Between a flat aluminium housing and the plastic cover screwed onto it, several air passages cross the joint and must be sealed from each other and from outside, at up to 0.7 MPa and 5 to 50 °C. In mm from the housing's front and its centreline, the openings are 11.6 across at (28, 0) and (44, 0), joined by a channel 4 wide, with a 3 wide branch to (21.5, −2.7); then 3.2 across at (18, 2), 2.2 at (13.3, 2) and 1.8 at (50.6, 4.6). The cover has a recess 0.9 deep that reaches 1.1 beyond every opening and also runs, 2.2 wide, from (13.3, 2) through (18, 2) to (28, 0) and from (44, 0) to (50.6, 4.6). The cover is turned over during assembly, so nothing may fall out. The yearly need is 20,000.

One moulded NBR piece replaces four separate seals, which would be easy to lose or misplace. Strips 2 mm wide tie the separate loops together.

The section does two jobs. A flat carrier 0.8 mm thick gives the part its shape and stays 0.1 mm below the recess depth, so it takes no clamping force. Round each passage a rib 0.7 mm wide stands out on both faces to 1.15 mm in all. Closing the joint to 0.9 squeezes only these ribs, by 0.25 / 1.15 = 22%, which keeps the load on the small cover screws down.

The ribs stop 0.15 mm short of the carrier's edges, and the carrier stops 0.1 mm short of the recess wall, so the rubber has room to bulge.

Twelve round pips on the outer edge stand out 0.25 mm. They bite into the recess wall and hold the gasket while the cover is turned over.

CAD program (build123d, mm):

```python
"""Cover gasket."""

from build123d import *

GASKET_T = 1.15
CARRIER_T = 0.8
BEAD = 1
BULGE = 0.1
RELEASE_X, SUPPLY_X = 28, 44
POPPETS = [(RELEASE_X, 0), (SUPPLY_X, 0)]
HEAD_BORE = 11.4
NEEDLE_Y = 2
WELL = (21.5, -2.7)
RISER = (18, NEEDLE_Y)
DROP = (13.3, NEEDLE_Y)
VENT = (50.6, 4.6)
GALLERY = [(3, [WELL, POPPETS[0]]), (4, POPPETS)]
COVER_WAYS = GALLERY + [(HEAD_BORE + 0.2, [p]) for p in POPPETS] + [
    (3.2, [RISER]), (2.2, [DROP]), (1.8, [VENT]), (0, [DROP, RISER, POPPETS[0]]), (0, [POPPETS[1], VENT])]


def tracks(ways, grow=0):
    """The outline of round-ended passages, wider by grow on each side."""
    with BuildSketch() as outline:
        for width, way in ways:
            if (w := width + 2 * grow) <= 0:
                continue
            if len(way) == 1:
                with Locations(way):
                    Circle(w / 2)
            for a, b in zip(way, way[1:]):
                SlotCenterPoint((Vector(a) + Vector(b)) / 2, b, w)
    return outline.sketch


ways = COVER_WAYS
thickness = GASKET_T
holes = None
pips = 12

with BuildPart() as gasket:
    with BuildSketch():
        add(outline := tracks(ways, BEAD))
        for n in range(pips):
            with Locations(outline.face().outer_wire() @ ((n + 0.5) / pips)):
                Circle(2.5 * BULGE)
        add(tracks(holes or ways), mode=Mode.SUBTRACT)
    extrude(amount=CARRIER_T / 2, both=True)
    passages = [way for way in ways if way[0]]
    with BuildSketch():
        add(tracks(passages, BEAD - 0.15))
        add(tracks(passages, 0.15), mode=Mode.SUBTRACT)
    extrude(amount=thickness / 2, both=True)

result = gasket.part
```
